- Makes the suction of a small vacuuming robot: about 400 Pa with the flow shut off.
- Datum: the motor's face. Distances are measured down the shaft, away from the motor.
- Shaft: steel, 1.5 mm, ending at 8.0. Its last 3 mm are knurled.
- Two screw heads, 8.5 mm from the axis, reach to 2.7.
- Floor of the fan's chamber at 9.1, with a round air inlet of 15 mm on the axis.
- Chamber wall: radius 17.9 mm, its centre 1.5 mm beside the shaft's axis.
- 18,000 rpm, counter-clockwise seen from the motor; torque about 1 mN m.
- Air is filtered, with some fine dust and moisture.
- Made 50,000 times a year.

At 18,000 rpm pressure comes from diameter. A radius of 15.5 mm gives a tip speed of 29 m/s, and half of 1.2 × 29² is about 500 Pa, an estimate still to be tested. It leaves some 0.9 mm to the chamber wall at the narrow side.

I mould it in PA6, which is tough enough for a press fit and light for the motor's bearings.

- The back plate is 1.1 mm thick and lies 3.0 to 4.1 mm from the motor, 0.3 mm clear of the screw heads.
- Nine blades hang from it, 4.4 mm tall, and end 0.6 mm above the chamber's floor.
- They start 7.0 mm from the axis, 0.5 mm inside the inlet's edge, and curve backward, which needs less torque at open flow than straight ones.
- With no front plate, all blades pull out of one mould half, tapered by 0.6°.
- The hub is a slim cone, which leaves the mould easily; the back plate turns the air outward. Its 1.485 mm bore presses onto the shaft, and the knurl bites.

The model, in build123d:

```python
"""Impeller. The shaft's axis is z, which points up to the motor; the motor's face lies at z = 23.9."""

import math
from build123d import *

DRAFT = 1.0
TALL_DRAFT = 0.6  # on deep walls and ribs
R_BODY = 85
MOTOR_SHAFT_D = 1.5
TIGHT = 0.015
R_IMPELLER, BLADES, EYE_D = 15.5, 9, 15
Z_SCROLL = 14.8
Z_FAN_COVER = 22.5
CUT = Mode.SUBTRACT
UP = (Align.CENTER, Align.CENTER, Align.MIN)


def polar(r, degrees, about=(0, 0)):
    return about[0] + r * math.cos(math.radians(degrees)), about[1] + r * math.sin(math.radians(degrees))


def edges_at(part, z):
    return part.edges().filter_by(lambda edge: all(abs((edge @ t).Z - z) < 0.001 for t in (0, 0.5, 1)))


def taper(plan, z0, z1, mode=Mode.ADD, angle=DRAFT, end=0, root=0):
    """Extrudes a plan from z0 to z1, narrowing toward z1; end rounds its edges there, and root blends it into the face that it stands on."""
    pull = (0, 0, math.copysign(1, z1 - z0))
    with BuildPart() as drafted:
        extrude(Pos(0, 0, z0) * plan, amount=abs(z1 - z0), dir=pull)
        draft([face for face in drafted.faces() if abs(face.normal_at().Z) < 0.5], Plane((0, 0, z0), z_dir=pull), angle)
        if end:
            fillet(edges_at(drafted, z1), end)
        if root:
            base = (6 * R_BODY, z0, z0 - pull[2])
            pin(*base)
            fillet(edges_at(drafted, z0).sort_by(SortBy.LENGTH)[:-1], root)
            pin(*base, CUT)
    add(drafted.part, mode=mode)


def pin(d, z0, z1, mode=Mode.ADD):
    with Locations((0, 0, min(z0, z1))):
        Cylinder(d / 2, abs(z1 - z0), align=UP, mode=mode)


def seat(d, mouth, floor, lead=0.3, mode=CUT):
    """A straight hole with a lead-in."""
    turned((0, floor), (d / 2, floor), (d / 2, mouth + math.copysign(lead, floor - mouth)), (d / 2 + lead, mouth), (0, mouth), mode=mode)


def turned(*corners, mode=Mode.ADD, start=0, arc=360, rounds=()):
    """Revolves (r, z) corners about z; rounds lists (corner, radius)."""
    with BuildPart() as ring:
        with BuildSketch(Plane.XZ.rotated((0, 0, start))) as section:
            Polygon(*corners, align=None)
            for corner, r in rounds:
                fillet(section.vertices().sort_by_distance((*corner, 0))[0], r)
        revolve(axis=Axis.Z, revolution_arc=arc)
    add(ring.part, mode=mode)


Z_IMPELLER = (Z_SCROLL + 0.6, Z_FAN_COVER - 1.6)

z0, z1 = Z_IMPELLER
with BuildSketch() as blade:  # curved backward
    with BuildLine(mode=Mode.PRIVATE) as middle:
        ThreePointArc(polar(EYE_D / 2, 0), polar(11.4, -19), polar(R_IMPELLER - 0.7, -42))
    SlotArc(middle.edge(), 1.1)
with BuildPart() as impeller:
    turned((0, z0 + 0.5), (1.9, z0 + 0.5), (2.6, z1 - 1.1), (R_IMPELLER, z1 - 1.1), (R_IMPELLER, z1), (0, z1))
    with PolarLocations(0, BLADES):
        taper(blade.sketch, z1 - 1.1, z0, angle=TALL_DRAFT)
    seat(MOTOR_SHAFT_D - TIGHT, z1, z0)

result = impeller.part
```
